Drives hang in the underside of a ceiling carriage. Covers hide them along most of its length; the strip at the front end is still open.

Datum: the deck's underside, the carriage's front edge and its centre line.

- The carriage is 876 mm wide, with 3 mm corners.
- The neighbouring covers end in a straight cut, 96 mm behind the front edge. They are 63 mm deep, with a flat bottom, rounded, sloping sides and, at the carriage's rear end, 35 mm corners; the new part must continue their surface.
- Two posts with M5 threads end 60 mm below the deck, 80 mm behind the front edge and 250 mm either side of the centre line.
- Room temperature varies by 20 °C between storage and use.
- The surface is wiped with disinfectant, and carries no load.
- Needed: 200 a year, removable from below.

To continue its neighbours, the part takes their contour: 876 mm wide at the rim, 63 mm deep, with the front and both ends rounded up toward the deck. Vacuum-formed ABS, 3 mm thick, gives that surface at 200 a year without a costly mould, and withstands wiping.

The back is cut straight, 94 mm behind the front edge. This leaves a 2 mm seam, so that the part drops without catching the other covers.

The inside of the bottom is 60 mm deep and rests on the two posts. The screws sit 14 mm from the cut, where the bottom is still flat under their heads.

Their holes are 6.6 mm for M5. Between posts 500 mm apart, ABS grows about 500 x 0.00009 x 20 = 0.9 mm, or 0.45 mm at each screw; the holes allow 0.8. Two screws are enough for a strip this light.

The model, in CadQuery:

```python
"""Nose cover, drawn upside down: z runs down from the deck's underside.

The carriage's front edge is at x = 520, its centre line at y = 0.
"""

import math
import cadquery as cq

WALL = 3
RIM_GAP = 0.3
COVER_DRAFT = 3
CARRIAGE_X = (-650, 520)
DECK_HALF = 438
BELLY_POST = 60
NOSE_X = 425
SEAM = 2
BELLY_POSTS = [(NOSE_X + 15, y) for y in (-250, 250)]

CARRIAGE_MID, CARRIAGE_LENGTH = sum(CARRIAGE_X) / 2, CARRIAGE_X[1] - CARRIAGE_X[0]
# rim and crown (length, width, corner radius), depth, fullness
BELLY_COVER = ((CARRIAGE_LENGTH, 2 * DECK_HALF, 35), (CARRIAGE_LENGTH - 130, 790, 25), BELLY_POST + WALL, 2)


def rounded(length, width, radius, z, inset=0):
    """A closed oblong outline with round corners, drawn in by inset."""
    x, y, r = length / 2 - inset, width / 2 - inset, radius - inset
    m = r * (1 - math.sqrt(0.5))
    return (
        cq.Workplane("XY", origin=(CARRIAGE_MID, 0, z))
        .moveTo(-x, r - y)
        .threePointArc((m - x, m - y), (r - x, -y))
        .lineTo(x - r, -y)
        .threePointArc((x - m, m - y), (x, r - y))
        .lineTo(x, y - r)
        .threePointArc((x - m, y - m), (x - r, y))
        .lineTo(r - x, y)
        .threePointArc((m - x, y - m), (-x, y - r))
        .close()
        .val()
    )


def pillow(rim, crown, depth, fullness, wall=0, count=11):
    """The body of a formed cover, lofted from its rim to its crown. With a wall: the room inside it."""
    spread = math.dist(rim[:2], crown[:2]) / 2 / 1.5
    curve = [(1 - math.cos(t), math.sin(t) ** (2 / fullness)) for t in (math.pi / 2 * (k / 600) ** 3 for k in range(601))]
    run = [0]
    for a, b in zip(curve, curve[1:]):
        run.append(run[-1] + math.hypot((b[0] - a[0]) * spread, (b[1] - a[1]) * depth))
    sections = []
    for n in range(count + 1):
        k = sum(length <= run[-1] * n / count + 1e-6 for length in run) - 1
        (share, height), (a, b) = curve[k], (curve[max(k - 1, 0)], curve[min(k + 1, 600)])
        slope = math.pi / 2 if k == 600 else math.atan2((b[0] - a[0]) * spread, (b[1] - a[1]) * depth)
        length, width, radius = [u + (v - u) * share for u, v in zip(rim, crown)]
        z = height * depth - wall * math.sin(slope) if k else -bool(wall) / 4
        inset = height * depth * math.tan(math.radians(COVER_DRAFT)) + wall * math.cos(slope)
        sections.append(rounded(length, width, radius, z, inset))
    return cq.Solid.makeLoft(sections)


# the part of the belly cover ahead of the seam, clear of the deck by the rim gap
nose = cq.Workplane("XY", origin=(NOSE_X + SEAM / 2, 0, RIM_GAP)).box(100, 1000, 100, centered=(False, True, False))
posts = cq.Workplane("XY").pushPoints(BELLY_POSTS).circle(6.6 / 2).extrude(100)  # room for the plastic to grow

cover = (
    cq.Workplane(obj=pillow(*BELLY_COVER))
    .cut(cq.Workplane(obj=pillow(*BELLY_COVER, WALL)))
    .intersect(nose)
    .cut(posts)
)

result = cover
```
